One cross shaft takes a motor's torque, at most 1 N m, through a wall from a dry room into a wet gear chamber. 100 a year.

z runs along the shaft, wet side positive. A miter gear, 4 mm bore, has its cone's apex at z −3 and its hub toward −z; its small end is at z −7.6, and a 1.5 mm spring pin crosses it at z −11.3. The far end floats in a 4×8×2 bearing at z −24 to −22. A 6×10×2.5 bearing in the wall, z 4.6 to 7.1, must locate the shaft; just inside it the wall's hole is 8.6 mm.

The pinion goes on from the wet side and occupies z 7.1 to 17.2. It has a 5.8 mm round bore up to z 9.5, then a 5 mm hexagon, and is held by a washer and an M3 screw. A lip seal runs on its outside, so water must not creep along its bore.

The weakest place is the cross hole in the gear's seat: 1,000 N mm on what is left of the section is about 55 MPa in shear. The gear's teeth, 5 mm from the axis, also push the shaft sideways with 200 N. The far bearing takes 96 N of this, 11.7 mm from the hole, which makes 1,120 N mm there, reversed with every turn. A seat for the gear's 4 mm bore would have a section modulus of 2.3 mm³ and bend at about 490 MPa. Pre-hardened 420 with 600 MPa yield resists the water, but this would leave no room for the notch effect, and the shaft could crack at the hole. So the seat is 5 mm: 6.0 mm³ and about 190 MPa.

The hole's edge about doubles the bending, to 380 MPa at 1 N m. At the motor's rated 4 mN m, times 166 in its gearbox, the shaft carries 0.66 N m and the edge 250 MPa. As machined, this steel endures about 300 MPa, so the full 1 N m is for starts and jams, not for hours of running.

The gear's designer is asked for a 5 mm bore in place of 4, which leaves about 1 mm of wall under the teeth at the small end. The shaft is turned, then milled and drilled.

It grows in steps from the far end: 3.99 mm for the floating bearing, 4.99 mm for the gear, a 6 mm neck whose shoulder sets the gear at z −7.6, and a 7.2 mm collar at z 2.6 to 4.6. The first step begins 0.5 mm clear of the floating bearing, where there is hardly any bending, and its cone leads the gear on. The pinion's screw pulls the bearing's inner ring against this collar, which locates the shaft without a ring or nut.

Beyond the bearing a 5.77 mm spigot fills the pinion's round bore. Its groove, 4.2 mm in diameter and 1.3 mm wide, takes a 4 × 1 O-ring that shuts the leak path.

The hexagon is 4.97 mm across. It ends at z 16.7, 0.5 mm inside the pinion, so the washer clamps the pinion. The M3 hole stops short of the groove.

The part in build123d (millimetres):

```python
"""Upper shaft."""

from math import sqrt
from build123d import *

HALF = 22
WEB_Z = 5.5
M2 = 2
M2_CORE = 1.6
TAP_RUN = 0.35
M3 = 3
M3_CORE = 2.5
UPPER_BEARING = (6, 10, 2.5)
TIP_BEARING = (4, 8, 2)
SLIP = 0.03
RING_Z = 6
RING_W = 3.6
RING_GAP = 0.3
RING_STEP = RING_W + RING_GAP
UPPER_Z = -3
MITER_MODULE = 0.8
MITER_TEETH = 15
MITER_FACE = 2.8
MITER_HUB = 9
CROSS_PIN = 1.5
CROSS_PIN_AT = 8.3
SHAFT_D = 6
HEX = 5
IDLER_W = 3.3
SEAL = (7, 11, 2)
SEAL_GAP = 0.3
GLAND_D = 5.8
GLAND_L = 2.4
O_GROOVE = (4.2, 1.3)
PINION_Z = WEB_Z - SEAL[2] - SEAL_GAP
UPPER_SEAT = PINION_Z + RING_STEP - UPPER_BEARING[2]


def level(z):
    return Plane.XY.offset(z)


def outline(*points):
    """A face through (x, y) and (x, y, corner radius)."""
    with BuildSketch() as face:
        with BuildLine():
            FilletPolyline(*[p[:2] for p in points], radius=[p[2] if len(p) > 2 else 0 for p in points], close=True)
        make_face()
    return Sketch([f if f.normal_at().Z > 0 else -f for f in face.faces()])


def turned(*profile):
    """A half section (radius, z), to be revolved about Z."""
    return Plane.XZ * outline(*profile)


def bore(points, d, z, depth, mouth=0):
    """Holes from level z, up for a positive depth and down for a negative one; mouth is the diameter of a 90 degree sink."""
    way = 1 if depth > 0 else -1
    top = [(mouth / 2, 0), (d / 2, way * (mouth - d) / 2)] if mouth else [(d / 2, 0)]
    tool = Solid.revolve(turned((0, 0), *top, (d / 2, depth), (0, depth)).face(), 360, Axis.Z)
    return [tool.moved(Pos(*p, z)) for p in points]


def tapped(points, z, depth, d=M2, core=M2_CORE):
    """Blind tapped holes: the thread to that depth, and the drill a little further."""
    way = 1 if depth > 0 else -1
    end = depth + way * TAP_RUN * d
    tool = Solid.revolve(turned((0, 0), (d / 2, 0), (d / 2, depth), (core / 2, depth), (core / 2, end), (0, end)).face(), 360, Axis.Z)
    return [tool.moved(Pos(*p, z)) for p in points]


def cut(*tools):
    add([t for group in tools for t in group], mode=Mode.SUBTRACT)


JOURNAL = (SHAFT_D - SLIP / 3) / 2
NEAR_RING_Z = RING_Z + RING_STEP
PINION_END = NEAR_RING_Z + IDLER_W + 0.1
GLAND_END, SPIGOT_R, O_RING_Z = PINION_Z + GLAND_L, (GLAND_D - SLIP) / 2, PINION_Z + GLAND_L / 2 - 0.1
SHAFT_STEP, SHAFT_HEX, SHAFT_END = PINION_Z - 0.1, GLAND_END - 0.2, PINION_END - 0.5


def hexagon_relief(z, length, across=HEX - SLIP):
    """What is milled off a round shaft to leave a driving hexagon."""
    with BuildPart() as relief:
        with BuildSketch(level(z)):
            Circle(SHAFT_D)
            RegularPolygon(across / 2, 6, major_radius=False, mode=Mode.SUBTRACT)
        extrude(amount=length)
    return relief.solids()


SHAFT_THREAD = 6.2
TIP_R = (TIP_BEARING[0] - SLIP / 3) / 2
MITER_CONE = MITER_MODULE * MITER_TEETH / sqrt(2)
MITER_TOE = (MITER_CONE - MITER_FACE + MITER_MODULE) / sqrt(2)  # from the apex to the gear's small end
SHAFT_START, SHAFT_COLLAR, UPPER_NECK = -HALF - TIP_BEARING[2] + 0.1, 3.6, 3
GEAR_BORE = 5  # the teeth bend the shaft at the cross hole, where a 4 mm seat could crack
GEAR_SEAT, TIP_STEP = (GEAR_BORE - SLIP / 3) / 2, 0.5 - HALF  # the step clears the floating bearing
SHAFT_TIP = [(TIP_R - 0.5, SHAFT_START), (TIP_R, SHAFT_START + 0.5)]
UPPER_FAR = [*SHAFT_TIP, (TIP_R, TIP_STEP), (GEAR_SEAT, TIP_STEP + GEAR_SEAT - TIP_R), (GEAR_SEAT, UPPER_Z - MITER_TOE), (UPPER_NECK, UPPER_Z - MITER_TOE), (UPPER_NECK, UPPER_SEAT - 2), (SHAFT_COLLAR, UPPER_SEAT - 2)]
UPPER_PIN = UPPER_Z - CROSS_PIN_AT


def shaft_near(seat, rise):
    spigot = [(SPIGOT_R - 0.5, SHAFT_END), (SPIGOT_R, SHAFT_END - 0.5), (SPIGOT_R, SHAFT_STEP), (JOURNAL, SHAFT_STEP + SPIGOT_R - JOURNAL)]
    return [*[(r, z + rise) for r, z in spigot], (JOURNAL, seat), (SHAFT_COLLAR, seat)]


def cross_hole(z):
    return [Pos(0, 0, z) * Rot(0, 90, 0) * hole for hole in bore([(0, 0)], CROSS_PIN, -MITER_HUB, 2 * MITER_HUB)]


far = UPPER_FAR
seat = UPPER_SEAT
rise = RING_STEP
pin = UPPER_PIN

with BuildPart() as shaft:
    revolve(turned((0, SHAFT_END + rise), *shaft_near(seat, rise), *far[::-1], (0, SHAFT_START)), Axis.Z)
    with BuildSketch(level(O_RING_Z + rise)):
        Circle(SHAFT_D)
        Circle(O_GROOVE[0] / 2, mode=Mode.SUBTRACT)
    extrude(amount=O_GROOVE[1] / 2, both=True, mode=Mode.SUBTRACT)
    cut(hexagon_relief(SHAFT_HEX + rise, SHAFT_END), tapped([(0, 0)], SHAFT_END + rise, -SHAFT_THREAD, M3, M3_CORE), cross_hole(pin))

result = shaft.part
```
